- First gear of a servo's reduction, on the motor's shaft.
- Datum: the motor's front face, z = 0. A bearing nose stands up to z = 0.7. The shaft is 0.8 mm h6 and ends at z = 1.9.
- It drives a steel wheel of 26 teeth, module 0.15, 20° pressure angle, profile shift -0.4, on an axis 2.775 mm away. That wheel's face lies between z = 0.9 and 1.3.
- Another wheel passes over the shaft's end at z = 2.1.
- 2 mN m at stall, 24,000 rpm, reversing often; greased.
- The motor's rear bearing is open, so the shaft can be backed.
- 50,000 a year; our finest hob is module 0.3.

The centre distance allows 2 x 2.775 / 0.15 = 37 teeth in all, so this gear has 11. They are too fine for our hobs, and metal injection moulding forms them directly.

Eleven teeth would be undercut at the standard profile. A shift of +0.4 prevents that and suits the wheel. The tips are shortened by 0.15 module to keep them broad.

There is no room for a screw or key, so the pinion is pressed on. Its bore is 0.785 mm with +0.006, which makes it 0.003 to 0.015 mm tight on the h6 shaft. Only 0.3 mm of steel lies between bore and tooth roots, so the bore is reamed to hold those limits. At 1.1 mm long it fits between the nose and the shaft's end and covers the wheel's whole face.

CAD program (CadQuery, mm):

```python
"""Motor pinion. Here z = 0 is its underside, which sits 0.8 above the motor's front face."""

import math
import cadquery as cq

MESHES = [(0.15, 11, 26, 0.4), (0.15, 12, 48, 0.4), (0.15, 14, 46, 0.4), (0.2, 12, 33, 0.3), (0.25, 12, 37, 0.3)]
BACKLASH, TOPPING = 0.03, 0.15  # in each mesh; and how many modules the pinions' teeth are shortened for a broad tip
PINION_L = 1.1
PINION_PRESS = 0.015
SHAFT_D = 0.8


def tip_d(module, teeth, shift, topping=0):
    return module * (teeth + 2 + 2 * shift - 2 * topping)


def pinion_of(mesh):
    module, teeth, _, shift = MESHES[mesh]
    return module, teeth, shift, TOPPING


def involute(module, teeth, shift, topping=0, angle=20):
    """The outline of a spur gear with one tooth on +x."""
    alpha = math.radians(angle)
    pitch_r, tip_r = module * teeth / 2, tip_d(module, teeth, shift, topping) / 2
    base_r, root_r = pitch_r * math.cos(alpha), pitch_r - (1.25 - shift) * module
    inv = lambda a: math.tan(a) - a
    thick = module * (math.pi / 2 + 2 * shift * math.tan(alpha)) - BACKLASH / 2
    half = lambda r: thick / 2 / pitch_r + inv(alpha) - inv(math.acos(min(1, base_r / r)))
    polar = lambda r, a: (r * math.cos(a), r * math.sin(a))
    foot_r, step = root_r + 0.25 * module, 2 * math.pi / teeth
    radii = [foot_r + (tip_r - foot_r) * k / 4 for k in range(5)]
    outline = cq.Workplane("XY")
    for a in (k * step for k in range(teeth)):
        outline = (
            outline.spline([polar(r, a - half(r)) for r in radii])
            .threePointArc(polar(tip_r, a), polar(tip_r, a + half(tip_r)))
            .spline([polar(r, a + half(r)) for r in reversed(radii)])
            .threePointArc(polar(root_r, a + step / 2), polar(foot_r, a + step - half(foot_r)))
        )
    return outline.close()


def bore(d, mouth, end, lead_in):
    """A cored seat with a lead-in at its mouth."""
    way = math.copysign(lead_in, end - mouth)
    return (
        cq.Workplane("XZ")
        .polyline([(0, mouth), (d / 2 + lead_in, mouth), (d / 2, mouth + way), (d / 2, end), (0, end)])
        .close()
        .revolve(360, (0, 0, 0), (0, 1, 0))
    )


pinion = involute(*pinion_of(0)).extrude(PINION_L)
pinion = pinion.cut(bore(SHAFT_D - PINION_PRESS, 0, PINION_L, 0.05))

result = pinion
```
